The head of a toy drumstick: it drops on a small plastic drum once per step and has to look like a drummer's beater.

- Stick: 3.6 mm diameter with a small chamfer at its tip. It lies level, parallel to the drum's skin.
- The stick's tip is the datum. The tip of the second stick points at it from 15.6 mm away, on the same line when both arms are down, and the two heads must not touch.
- The arm that holds the stick begins 12.3 mm back from the tip.
- It lands at about 0.4 m/s, with an arm of about 1 g behind it.
- A child pushes it on and pulls it off with 40 N at most. It must not fly off in use.
- 200,000 a year. Dry use, children of eight and older.

A ball of 7.8 mm diameter, centred on the stick's tip, leaves 7.8 mm to the other one. ABS takes the light taps and gives a smooth surface.

A socket inside the ball alone would be only 3.4 mm deep, as the hole cuts away the ball's top. I add a neck of 5.8 mm diameter toward the arm, which makes the socket 5.2 mm deep and still ends 7.1 mm from the arm. The wall round the socket is about 1 mm.

The socket's wall has 0.1 mm of play at the bottom and a slight draft. Three straight ribs with 0.15 mm of interference do the gripping, so the draft doesn't loosen the fit.

The mould parts at the ball's equator, with the neck and socket on the core side. Beyond the stick's tip 3.9 mm of solid plastic remains. A sink mark can show there, which I accept on so small a ball.

The model, in OpenSCAD:

```openscad
// Ball. The origin is its centre, at the stick's tip; Z runs along the stick toward the arm, so the stick stands upright here.

$fn = 96;
eps = 0.01;

CORE_DRAFT = 0.6;
FIT = 0.1;  // play of a push fit's wall, on the diameter
CRUSH = 0.15;
// slim ribs: 10 to 30 N seats or draws a piece, and the wall sees under 20 MPa
RIB_ANGLE = 60;
RIB_LAND = 0.04;
RIB_RAMP = 15;
RIB_L = 4;
LEAD_IN = 0.3;
STICK_D = 3.6;
BALL_D = 7.8;
BALL_NECK_D = 5.8;
BALL_NECK_L = 5.2;
NECK_CHAMFER = 0.2;

// The room of a drafted hole that goes down from z = 0 and ends at the size d.
module cored(d, depth) {
    mouth = d + 2 * depth * tan(CORE_DRAFT);
    translate([0, 0, -depth])
        cylinder(h = depth, d1 = d, d2 = mouth);
}

// The 45 degree lead-in at the mouth of a hole of the size d.
module lead_in(d) {
    deep = 1.5 * LEAD_IN;
    r = d / 2 + LEAD_IN;
    translate([0, 0, -deep])
        cylinder(h = deep + eps, r1 = r - deep, r2 = r + eps);
}

// Ribs round a peg of the size d, between two depths under z = 0; each begins with a ramp.
module crush_ribs(d, start, end, angles) {
    crest = (d - CRUSH) / 2;
    height = 0.25;
    flank = tan(RIB_ANGLE / 2);
    half_width = RIB_LAND / 2 + height * flank;
    ramp_l = 0.2 / tan(RIB_RAMP);

    difference() {
        translate([0, 0, -end - eps])
            linear_extrude(height = end - start + eps)
                difference() {
                    for (angle = angles)
                        rotate(angle)
                            polygon([
                                [crest - RIB_LAND / 2 / flank, 0],
                                [crest + height, -half_width],
                                [crest + height, half_width]
                            ]);
                    circle(r = crest);
                }
        translate([0, 0, -start - ramp_l])
            cylinder(h = ramp_l + eps, r1 = crest - 0.05, r2 = crest + 0.15 + eps * tan(RIB_RAMP));
    }
}

// The room for a peg of the size d: the wall has play and draft; three straight ribs alone grip.
module push_socket(d, depth) {
    difference() {
        union() {
            lead_in(d + FIT);
            cored(d + FIT, depth);
        }
        crush_ribs(d, max(LEAD_IN, depth - RIB_L), depth, [0, 120, 240]);
    }
}

module neck() {
    rotate_extrude()
        polygon([
            [0, 0],
            [BALL_NECK_D / 2, 0],
            [BALL_NECK_D / 2, BALL_NECK_L - NECK_CHAMFER],
            [BALL_NECK_D / 2 - NECK_CHAMFER, BALL_NECK_L],
            [0, BALL_NECK_L]
        ]);
}

difference() {
    union() {
        neck();
        sphere(d = BALL_D);
    }
    translate([0, 0, BALL_NECK_L])
        push_socket(STICK_D, BALL_NECK_L);
}
```
